The travelling arm of a laboratory sampler is a beam 36 mm wide and 39.5 mm deep that needs a smooth, wipeable cover over its top and flanks, 60 a year. With the datum on the beam's top face at the middle of the tower (y to the rear), the beam runs from y −168 to 161, its top 2 mm is a ridge only 26 mm wide, and a housing panel stands at y 166; the tower's base is bolted down through the cover by four M4 screws at (±5.5, ±58), with 4 mm dowels at (0, ±49) and a cable sleeve for a 16 × 10 mm slot at (0, 70), long side across. On the right flank three M4 button heads, 7.6 mm across, stand 5.2 mm off the beam at y −116.5, 0 and 116.5, 29.5 mm below the top, and must be reached with the cover on.

Only splashes, hands and the clamp of the tower's base load this cover, so 1.5 mm 5052 is enough: laser-cut flat, bent twice and powder-coated. Both faces of the top flat are masked under the base, from y −64 to 64, because paint in that joint would creep and let the four screws slacken.

The inside bend radius is 9.5 mm. It leaves a flat exactly as wide as the beam's 26 mm ridge, and the beam's lower shoulder clears the curve by about 0.5 mm. The soft edge is also easy to wipe. The cover is 48 mm wide, which leaves 4.5 mm beside each flank, and its skirts hang 4 mm below the beam. At 330 mm long it stops 4 mm short of the housing panel.

It needs no screws of its own, because the tower's base clamps it to the beam. Six 4.5 mm holes pass the screws and dowels, and the cable slot is 0.4 mm larger than the beam's. The three button heads reach into the right skirt's thickness, so the 10 mm holes there give them room as well as a way for the key.

CAD program (CadQuery, mm):

```python
"""Arm cover. Here z counts from the bench, so the beam's top face lies at z 243.5."""

import cadquery as cq

METRIC = {2: (0.4, 2.2, 4.3, 4.4), 3: (0.5, 3.4, 6, 6.72), 4: (0.7, 4.5, 8, 8.96), 5: (0.8, 5.5, 10, 11.2)}
THIN = 1.5
STEP_Y = 11.65
ARM_HALF, ARM_TOP, ARM_SKIRT, ARM_R, ARM_FRONT, ARM_BACK = 24, 245, 200, 9.5, -168, 162
GUIDE_SCREWS, GUIDE_ACCESS = [(k * 10 * STEP_Y, 214) for k in (-1, 0, 1)], 10  # y, z of the three button heads
Z_BASE_SCREWS, Z_BASE_DOWELS = [(x, y) for x in (-5.5, 5.5) for y in (-58, 58)], [(0, -49), (0, 49)]
ARM_CABLE_HOLE, ARM_SLOT = (0, 70), (16, 10)  # passes a 4-way XH plug


def rounded_block(half, top, radius):
    """A block over the full length of the arm, with its two long top edges rounded."""
    return (
        cq.Workplane("XY", origin=(0, (ARM_FRONT + ARM_BACK) / 2, ARM_SKIRT))
        .rect(2 * half, ARM_BACK - ARM_FRONT)
        .extrude(top - ARM_SKIRT)
        .edges("|Y and >Z")
        .fillet(radius)
    )


# Bent sheet, inside radius ARM_R
cover = rounded_block(ARM_HALF, ARM_TOP, ARM_R + THIN).cut(rounded_block(ARM_HALF - THIN, ARM_TOP - THIN, ARM_R))

top = cq.Workplane("XY", origin=(0, 0, ARM_TOP))
side = cq.Workplane("YZ", origin=(ARM_HALF, 0, 0))

cover = (
    cover.copyWorkplane(top)
    .pushPoints(Z_BASE_SCREWS + Z_BASE_DOWELS)
    .hole(METRIC[4][1], THIN)
    .copyWorkplane(top)
    .pushPoints([ARM_CABLE_HOLE])
    .slot2D(ARM_SLOT[0] + 0.4, ARM_SLOT[1] + 0.4)
    .cutBlind(-THIN)
    .copyWorkplane(side)
    .pushPoints(GUIDE_SCREWS)
    .hole(GUIDE_ACCESS, THIN)
)

result = cover
```
